We need the board that a treadmill's belt slides on, at up to 5.4 m/s. It is also the spring: a 181 kg user (1,775 N) standing at mid-length should sink 5 to 15 mm.

Datum: the centreline, at the rear roller's axis. The front roller's axis is 1,486 mm ahead; with the belt, both measure 75 mm across. Steel plates carry the corners, hinged 75 mm ahead of datum and resting on rubber 1,445 mm ahead. Their M10 bolts are 320 mm out at 90, 155, 1,305 and 1,370 mm, and 355 mm out at 155 and 1,305. Foot rails, with skirts 848 mm apart, are screwed on from below (3.5 mm screws) 292.5 and 405 mm out, at 278.5, 578.5, 878.5 and 1,178.5 mm. Rubber stops hang beneath on 4.8 mm tapping screws, 398 mm out, at 670 and 766 mm.

Dry rooms; 3,000 a year.

Birch plywood suits a board that has to bend millions of times and still be flat and cheap to cut. The span between supports is 1,370 mm. At 844 mm wide and 25 mm thick, with a modulus of about 9 GPa, the stiffness is 48 x 9,000 x 1.10e6 / 1,370³ = 185 N/mm, and the user sinks 9.6 mm. An 18 mm board would sink 26 mm.

The length, 1,360 mm, leaves 13 mm to the belt on the rear roller. The width leaves 2 mm to each skirt.

Twelve 10.5 mm holes take the corner bolts, none nearer than 40 mm to an end. Sixteen 4.5 mm holes pass the foot rails' screws. Four 3.4 mm pilots, 20 mm deep from below, hold the stops.

The board is sawn, drilled in a jig, sealed with phenolic resin and waxed, to keep the belt's friction low. Before sealing, the top's front and rear edges are rounded to a radius of 3 mm, since square ones would wear the taut belt that runs over them.

The part in CadQuery (millimetres):

```python
"""Deck. y runs forward, with the rear roller's axis at y = 110; z runs up from the underside."""

import cadquery as cq

SIDES = (1, -1)
DECK_HALF = 422
DECK_Y = (160, 1520)
DECK_T = 25
DECK_ROUND = 3  # the top's front and rear edges, which the belt runs over
CORNER_BOLTS = [(320, 40), (320, 105), (355, 105)]  # across, and in from the deck's end
DECK_BOLTS = [(s * x, y) for s in SIDES for x, e in CORNER_BOLTS for y in (DECK_Y[0] + e, DECK_Y[1] - e)]
CUSHION_Y = 828
CUSHION_PITCH = 96
UPPER_CUSHION_X = 398
CUSHION_SCREWS = [CUSHION_Y + s * CUSHION_PITCH / 2 for s in SIDES]
STEP_SCREWS = [(s * x, y) for s in SIDES for x in (292.5, 405) for y in (388.5, 688.5, 988.5, 1288.5)]


def pins(points, d, length):
    """Round pins standing on the deck's underside."""
    return cq.Workplane("XY").pushPoints(points).circle(d / 2).extrude(length)


deck = (
    cq.Workplane("XY", origin=(0, sum(DECK_Y) / 2, 0))
    .box(2 * DECK_HALF, DECK_Y[1] - DECK_Y[0], DECK_T, centered=(True, True, False))
    .edges(">Z and |X").fillet(DECK_ROUND)
    .cut(pins(DECK_BOLTS, 10.5, DECK_T))
    .cut(pins(STEP_SCREWS, 4.5, DECK_T))
    .cut(pins([(s * UPPER_CUSHION_X, y) for s in SIDES for y in CUSHION_SCREWS], 3.4, 20))
)

result = deck
```
